The cables from a welding robot's control cabinet plug into the side of a hollow steel leg. This piece closes the leg's opening and carries the sockets. Sizes are from the opening's centre.

- Opening: 476 mm wide and 176 high. M6 threads lie 99 mm above and below centre, at 0 and 230 mm to either side.
- Three panel sockets stand upright, with cut-outs 36 mm wide and 108, 60 and 82 mm long. Each has four M4 screws, 32 mm apart across and 130, 83 and 103 mm apart along.
- The plugs are 46 mm wide over their side latches, and fingers must reach between them. Cables leave downward.
- Sockets and plugs weigh 1.5 kg, plus about a metre of hanging cable.
- It must come off for wiring.
- Dust and spatter; 60 a year.

The load is only a few kilograms, so the M4 threads decide the thickness. A 4 mm S235 plate gives them 4 mm, nearly six turns, and no nuts have to be held inside the leg.

The plate is 520 x 220 mm and overlaps the opening by 22 mm all round. Six 6.6 mm holes take the M6 screws. All openings are laser-cut in one go, the outline's edges are broken by hand, and the plate is powder-coated with the threads masked.

The sockets sit 90 mm apart. With plugs 46 mm wide over the latches, that leaves 44 mm between neighbours for fingers. The longest socket lies at one end of the row. All three stand upright on the plate's mid-height line, so every cable drops straight down.

The part in FreeCAD (millimetres):

```python
"""Plug hatch. The controller's trailing cables end here.
X points down, Y across the leg and Z outward; Z = 0 lies on the leg's wall, at the opening's centre."""

import FreeCAD as App
import Part
from FreeCAD import Vector

CLEAR = {3: 3.4, 4: 4.5, 5: 5.5, 6: 6.6, 8: 9, 10: 11, 12: 13.5, 16: 17.5}
EDGE_BREAK = 0.3  # on cut edges that a hand meets


def grid(xs, ys):
    return [Vector(x, y, 0) for x in xs for y in ys]


def spaced(count, pitch):
    return [(k - (count - 1) / 2) * pitch for k in range(count)]


def rounded_plate(width, height, radius, thickness):
    plate = Part.makeBox(width, height, thickness, Vector(-width / 2, -height / 2, 0))
    corners = [e for e in plate.Edges if e.BoundBox.ZLength > thickness / 2]
    return plate.makeFillet(radius, corners)


HATCH_W = 520
HATCH_H = 220
HATCH_T = 4
HATCH_LAP = 22
HATCH_SCREWS = grid(spaced(2, HATCH_H - HATCH_LAP), spaced(3, 230))
POWER_SOCKET = (108, 130)
ENCODER_SOCKET = (60, 83)
SIGNAL_SOCKET = (82, 103)
SOCKET_W = 36
LEG_SOCKETS = {POWER_SOCKET: Vector(0, -140, 0), ENCODER_SOCKET: Vector(0, -50, 0), SIGNAL_SOCKET: Vector(0, 40, 0)}
SOCKET_SCREWS = {size: grid(spaced(2, size[1]), spaced(2, 32)) for size in LEG_SOCKETS}


def cut_edges(plate, thickness):
    """The square edges that the cut leaves round a plate's outline, on both its sides."""
    return [e for e in plate.Edges if e.BoundBox.ZLength < thickness / 2]


def make_hatch():
    plate = rounded_plate(HATCH_H, HATCH_W, 12, HATCH_T)
    plate = plate.makeChamfer(EDGE_BREAK, cut_edges(plate, HATCH_T))
    return plate.cut([Part.makeCylinder(CLEAR[6] / 2, HATCH_T, p) for p in HATCH_SCREWS])


def socket_openings(sockets):
    openings = []
    for size, place in sockets.items():
        openings.append(rounded_plate(size[0], SOCKET_W, 3, HATCH_T).translated(place))
        for p in SOCKET_SCREWS[size]:
            openings.append(Part.makeCylinder(4 / 2, HATCH_T, place + p))
    return openings


result = make_hatch().cut(socket_openings(LEG_SOCKETS))
Part.show(result)
```
